Over the reader's carrier, a microplate stacker has an arm whose drives need a cover that lifts straight up by hand once one thumb screw is loose. Taking x right from the chassis centre, y back from the unit's front and z up from the bench, the cover rests on end plates at z 219 and passes outside beams at y 21 and 157 and a motor that ends at x -308; at x 87.8 it meets a corner cover whose profile runs from y 17.5 to 160.5 with its top at z 222, sloping down by 21 degrees ahead of y 80. The M4 thumb screw enters the rear beam at x 0, z 183, and a clear pane 1.5 mm thick, bent to the same slope and covering x -291.7 to -152.3 and y 42.6 to 125.7, must lie flush; ethanol wipes are routine, and 500 are made a year.

A long shell with a sloping brow and a flush pane suits an ABS injection moulding. It is pulled upward, so the underside at z 162 and the right end stay open, and the upright faces have 1 degree of draft.

Walls are 3 mm, which puts the inside of the top at 219, on the end plates. Beside the beams this would be too thick: at their top edges, z 191, the draft would bring the inner faces to y 21.01 and 156.99, so the cover would have no clearance there and could wedge before it is down. The front and rear walls are therefore thinned from inside to 2.5 mm, from the rim up to z 193 and from the open end to x -278, past the beams' ends, which leaves 0.5 mm on each side. The shell runs from x -313, past the motor, to 87, leaving a 0.8 mm seam at the corner cover. The edge at this open end has only 0.6 degree of draft, by which the seam widens to 1.4 mm at the top.

The pane lies in a rebate 1.5 mm deep, half the wall. The opening is 5 mm smaller on every side, so a ledge 5 mm wide is left for bonding.

For the thumb screw the rear wall has a slot that is open at the rim, 5.6 mm wide below and 4.6 mm at its top, z 186. The cover therefore lifts off without the screw being taken out, and the mould needs no side core. Beside the slot, from x -10 to 10, the rear wall is 2.8 mm thick and clears the beam by 0.2 mm. The screw, when tightened, draws the cover forward by only that much; at 2.5 mm it would be 0.5 mm, a step at the corner cover. Outer corners are rounded by 5 mm along the arm and 3.5 mm at its tip.

CAD program (build123d, mm):

```python
"""Arm cover."""

import math
from functools import cache
from build123d import *

SUB = Mode.SUBTRACT
RIGHT = (1, 0, 0)
FRONT = (0, -1, 0)
Y_ARM = 89
WALL, DRAFT, CORNER, EDGE = 3, 1, 5, 3.5
X_SEAM = 87
X_TIP = -313
Y_CREASE = 80
ARM_HALF = 71.5
Z_ARM = 162
Z_TOP = 222
SLOPE = 21
RISE = math.tan(math.radians(SLOPE))
WINDOW_X, WINDOW_Y, PANE, REBATE = (-292, -152), (42, 126), 1.5, 5
BEAM_WALL, X_THIN, Z_THIN = 2.5, -278, 193  # front and rear walls beside the beams, from this x and up to this z
SEAT_WALL, SEAT_HALF = 2.8, 10  # rear wall beside the thumb screw, which draws it to the beam


def block(x0, x1, y0, y1, z0, z1, mode=Mode.ADD):
    with Locations(((x0 + x1) / 2, (y0 + y1) / 2, (z0 + z1) / 2)):
        Box(abs(x1 - x0), abs(y1 - y0), abs(z1 - z0), mode=mode)


def prism(plane, points, start, end, radius=0):
    """A third number in a point is that corner's own radius."""
    with BuildPart() as solid:
        with BuildSketch(plane.offset(start)) as outline:
            Polygon(*[p[:2] for p in points], align=None)
            for u, v, *own in points:
                if own or radius:
                    fillet(outline.vertices().sort_by_distance((u, v, 0))[0], *own or [radius])
        extrude(amount=end - start, dir=plane.z_dir)
    return solid.part


XZ = Plane((0, 0, 0), x_dir=RIGHT, z_dir=FRONT)  # offsets count toward the front


def arm_shape(inset):
    lean, y0, y1 = math.tan(math.radians(DRAFT)), Y_ARM - ARM_HALF, Y_ARM + ARM_HALF
    brow = Z_TOP - (Y_CREASE - y0) * RISE
    section = [(y0 - 20 * lean, Z_ARM - 20), (y1 + 20 * lean, Z_ARM - 20), (y1 - (Z_TOP - Z_ARM) * lean, Z_TOP), (Y_CREASE, Z_TOP), (y0 + (brow - Z_ARM) * lean, brow)]
    with BuildPart() as solid:
        with BuildSketch(Plane.YZ.offset(X_SEAM)) as profile:
            Polygon(*section, align=None)
            fillet(profile.vertices(), CORNER)
            if inset:
                offset(amount=-inset)
        extrude(amount=X_TIP - X_SEAM - 5, dir=RIGHT)
        split(bisect_by=Plane((X_TIP + inset, 0, Z_ARM), z_dir=(1, 0, -lean)))
        fillet(solid.faces().sort_by(Axis.X)[0].edges(), max(EDGE - inset, 1))
        split(bisect_by=Plane.XY.offset(Z_ARM))
    return solid.part


@cache
def arm_cover_body():
    with BuildPart() as rebate:
        block(*WINDOW_X, *WINDOW_Y, Z_ARM, Z_TOP + 1)
        add(arm_shape(PANE), mode=SUB)
    with BuildPart() as body:
        add(arm_shape(0))
        add(rebate.part, mode=SUB)
        split(bisect_by=Plane((X_SEAM, 0, Z_ARM), z_dir=(-1, 0, -0.01)))  # draft at the open end
    return body.part


def beam_room(side, wall, x0, x1):
    """From the arm's middle to a front (-1) or rear (1) wall of this thickness."""
    y, lean = ARM_HALF - wall, (Z_THIN - Z_ARM) * math.tan(math.radians(DRAFT))
    return prism(Plane.YZ, [(Y_ARM, Z_ARM), (Y_ARM + side * y, Z_ARM), (Y_ARM + side * (y - lean), Z_THIN), (Y_ARM, Z_THIN)], x0, x1)


with BuildPart() as cover:
    add(arm_cover_body())
    add(arm_shape(WALL), mode=SUB)
    add(beam_room(-1, BEAM_WALL, X_THIN, X_SEAM), mode=SUB)
    add(beam_room(1, BEAM_WALL, X_THIN, -SEAT_HALF), mode=SUB)
    add(beam_room(1, SEAT_WALL, -SEAT_HALF, SEAT_HALF), mode=SUB)
    add(beam_room(1, BEAM_WALL, SEAT_HALF, X_SEAM), mode=SUB)
    block(WINDOW_X[0] + REBATE, WINDOW_X[1] - REBATE, WINDOW_Y[0] + REBATE, WINDOW_Y[1] - REBATE, Z_ARM, Z_TOP, SUB)
    add(prism(XZ, [(-2.8, Z_ARM), (2.8, Z_ARM), (2.3, 186), (-2.3, 186)], -150, -170), mode=SUB)  # slips over the thumb screw

result = cover.part
```
